This part carries an overhung rotor on a motor's shaft and passes from a wet bowl through two seals. 150 a year. Datum: the plane where the rotor seats; plus is toward the rotor.

- Rotor: bore 33, 8 thick. Drive plate: bore 33, from 0 to -10, held by six M6 screws on a 62 circle.
- Lip seal for a 40 shaft, touching near -20.5; it needs a hard, smooth track and is pushed over from the far end.
- Ferrofluid seal, bore 40.3, from -33 to -43; it needs a magnetic track.
- Shaft nose: 24.98, entering from -48 to -16. A spacer, 30.1 to 39, bears at -48. An M8 drawbolt comes through the shaft; a 4 mm pin, 8.5 off the axis, stands out by 6 at most.
- 14 kg, centred 85 ahead; 5.4 N m peak; 2,000 rpm.
- Deionised water on the rotor's side.

One track must be hard for the lip, magnetic for the ferrofluid and proof against water. Age-hardened 17-4PH stainless is all three.

Track, lead-in and bore are turned in one chucking, so they run true; track and lead-in are ground after ageing. The track is 40 mm from -18 to -43.5. A cone down to 36.5 at the end opens the lip gently. A 2 mm relief beside the flange gives the grinding wheel room.

The 25 mm bore is 33 deep. The nose stops 1 mm short of its floor, so the end face, not the floor, seats on the spacer. The M8 thread's hole ends 3 mm below the front, and no water reaches the shaft.

The flange, 80 x 6, takes the six M6 threads and throws water off ahead of the seals. In front, a 32.95 pilot centres both plates.

The rotor's weight gives 137 N x 133 mm = 18 N m at the end section, about 5 MPa.

The model, in FreeCAD:

```python
"""Drive hub. Hardened and plunge-ground for the lip seal, and magnetic for the ferrofluid seal; its flange throws the water off both. z = 0 where the rotor seats."""

from math import cos, radians, sin, tan

import FreeCAD as App
import Part
from FreeCAD import Vector

Z = Vector(0, 0, 1)
PITCH = {3: 0.5, 4: 0.7, 5: 0.8, 6: 1, 8: 1.25, 10: 1.5}
CORE_HOLE = {d: round(d - pitch, 1) for d, pitch in PITCH.items()}
BREAK = 0.5  # chamfer on turned edges


def polar(radius, angle):
    return (radius * cos(radians(angle)), radius * sin(radians(angle)))


def circle_of(count, diameter, start=0):
    return [polar(diameter / 2, start + 360 * k / count) for k in range(count)]


ROTOR_T = 8
ROTOR_FLOOR = -290
PILOT_D = 33
DRIVE_FACE = ROTOR_FLOOR - ROTOR_T
DRIVE_T = 10
HUB_D = 40
HUB_END = -346
HUB_FLANGE = (80, 6)
HUB_SCREWS = circle_of(6, 62)
HUB_LEAD = (36.5, 4.5)  # DIN 3760: diameter and length of the cone that opens the seal's lip
NOSE_D = 25
NOSE_Z = -314
DRIVE_PIN_AT = (8.5, 0)
NOSE_FLOOR, DRAWBOLT_TAP, PIN_SOCKET = NOSE_Z + 1 - DRIVE_FACE, 14, (4.2, 6)
RELIEF = 2


def outline(corners):
    """A face in the XZ plane through corners (x, z) or (x, z, chamfer)."""
    points = [Vector(c[0], 0, c[1]) for c in corners]
    path = []
    for k, corner in enumerate(corners):
        p = points[k]
        if len(corner) == 3:
            before = points[k - 1] - p
            after = points[(k + 1) % len(points)] - p
            path.append(p + before.normalize() * corner[2])
            path.append(p + after.normalize() * corner[2])
        else:
            path.append(p)
    return Part.Face(Part.makePolygon(path + [path[0]]))


def turned(profile):
    """Revolves corners (diameter, z) about z."""
    return outline([(c[0] / 2, *c[1:]) for c in profile]).revolve(Vector(0, 0, 0), Z, 360)


def hole(place, d, depth):
    return Part.makeCylinder(d / 2, depth, Vector(*place))


def drill(place, d, depth):
    """Blind hole that ends in the drill's point."""
    point = Part.makeCone(d / 2, 0, d / 2 / tan(radians(118 / 2)), Vector(*place) + Z * depth)
    return hole(place, d, depth).fuse(point)


def tap(place, d, depth):
    """Blind thread, drilled three pitches deeper."""
    return [hole(place, d, depth), drill(place, CORE_HOLE[d], depth + 3 * PITCH[d])]


end, pilot, neck = HUB_END - DRIVE_FACE, PILOT_D - 0.05, -DRIVE_T - HUB_FLANGE[1]
part = turned([
    (0, ROTOR_T), (pilot, ROTOR_T, BREAK), (pilot, -DRIVE_T),
    (HUB_FLANGE[0], -DRIVE_T, BREAK), (HUB_FLANGE[0], neck, BREAK),
    (HUB_D - 0.6, neck), (HUB_D - 0.6, neck - RELIEF), (HUB_D, neck - RELIEF),
    (HUB_D, end + HUB_LEAD[1]), (HUB_LEAD[0], end),
    (NOSE_D, end, BREAK), (NOSE_D, NOSE_FLOOR), (0, NOSE_FLOOR),
])

cuts = [hole((x, y, neck), 6, HUB_FLANGE[1]) for x, y in HUB_SCREWS]
cuts += tap((0, 0, NOSE_FLOOR), 8, DRAWBOLT_TAP)
cuts.append(drill((*DRIVE_PIN_AT, NOSE_FLOOR), *PIN_SOCKET))
for tool in cuts:
    part = part.cut(tool)

result = part.removeSplitter()
Part.show(result)
```
